Between a wiper motor's die-cast housing and its can, one part must hold the armature's ball bearing, carry the brush gear and set the can's angle. Take the armature axis and the housing's flat face as datum; y points to the can's notch.
- The bearing's 28 mm outer ring ends flush with the face. Its turning inner ring is 17.1 mm across. In a jam it pushes out with 1,000 N.
- The housing has M3 threads at x = ±26.3, y = 0.
- The moulded brush plate lies on the far side, with three 3 mm pegs on a 20 mm radius at 50, 170 and 290 degrees from x.
- A 7.8 mm sleeve for the leads passes at (-20, -8.5).
- The can's mouth stands on the face: 58.9 mm bore, 63.9 mm outside, with a half-round notch of 4 mm radius.

It works in dry, warm air. Yearly need: 500,000.

Flat work with holes and one strong load: a stamping in 2.5 mm S355, tumbled and zinc plated.

The 24 mm centre hole clears the inner ring and overlaps the outer ring by 2 mm all round. In a jam each screw takes 500 N. The worst section, beside a peg hole, bends at about 500 x 17 / (31 x 2.5² / 6) = 260 MPa, against a yield of 355.

The disc is 58.4 mm across, to pass inside the can. A closed screw hole would leave a web of only 1.2 mm to the rim, thinner than the sheet, so the 3.4 mm holes are slots open to the edge.

A 6 mm tab reaches into the can's notch. At the plate's full thickness the notch is still 6.24 mm wide, which sets the can to about 0.1 mm either way. The outer corners are rounded to 1.2 mm, but the two fillets at the tab's root are only 0.5 mm. At 1.2 mm they would reach past the can's bore and make the tab 6.66 mm wide there, foul the notch by 0.2 mm on each side and hold the can about 0.3 mm off the face. At 0.5 mm the tab is 6.07 mm wide at the bore, and the can seats.

The peg holes are countersunk to 6 mm on the housing side. The pegs' heads sink into them, and the plate seats flat.

CAD program (CadQuery, mm):

```python
"""Bearing retainer. Screwed straight to the casting. It holds the ball bearing's outer ring, carries the brush plate and keys the can."""

from math import cos, radians, sin
import cadquery as cq

SHOULDER_D = 24
RETAINER_T = 2.5
PLATE_SCREWS = [(26.3, 0), (-26.3, 0)]
PLATE_HOLE = 3.4
WIRE_AT = (-20, -8.5)
WIRE_D = 8
CAN_D = 64
CAN_PLAY = 0.06
CAN_R = (CAN_D - CAN_PLAY) / 2
TAB_W = 6
PLATE_R = 29.2
PIN_R = 20
PIN_ANGLES = (50, 170, 290)
PIN_SINK = 6
PEG_HOLE = 3.25


def polar(r, angle):
    return r * cos(radians(angle)), r * sin(radians(angle))


def at_rim(edge):
    """The upright edges of the tab's end and of the slots' mouths."""
    c = edge.Center()
    return abs(c.x) > PLATE_R - 1 or c.y > PLATE_R


def at_root(edge):
    """The upright edges where the tab leaves the disc."""
    return PLATE_R - 1 < edge.Center().y < PLATE_R


tab = cq.Workplane("XY").box(
    TAB_W, CAN_R - 0.3, RETAINER_T, centered=(True, False, False)
)

part = (
    cq.Workplane("XY")
    .circle(PLATE_R)
    .extrude(RETAINER_T)
    .union(tab)
    .pushPoints([(0, 0)])
    .circle(SHOULDER_D / 2)
    .cutThruAll()
    .pushPoints([WIRE_AT])
    .circle(WIRE_D / 2)
    .cutThruAll()
    .pushPoints([(1.2 * x, y) for x, y in PLATE_SCREWS])
    .slot2D(0.4 * PLATE_SCREWS[0][0] + PLATE_HOLE, PLATE_HOLE)
    .cutThruAll()
)
part = part.edges("|Z").filter(at_rim).fillet(1.2)
part = part.edges("|Z").filter(at_root).fillet(0.5)  # small, to clear the can's notch

# The peg holes are countersunk from below, where y runs the other way.
underside = cq.Plane(origin=(0, 0, 0), xDir=(1, 0, 0), normal=(0, 0, -1))
result = (
    cq.Workplane(underside)
    .add(part.val())
    .pushPoints([polar(PIN_R, -a) for a in PIN_ANGLES])
    .cskHole(PEG_HOLE, PIN_SINK, 90)
)
```
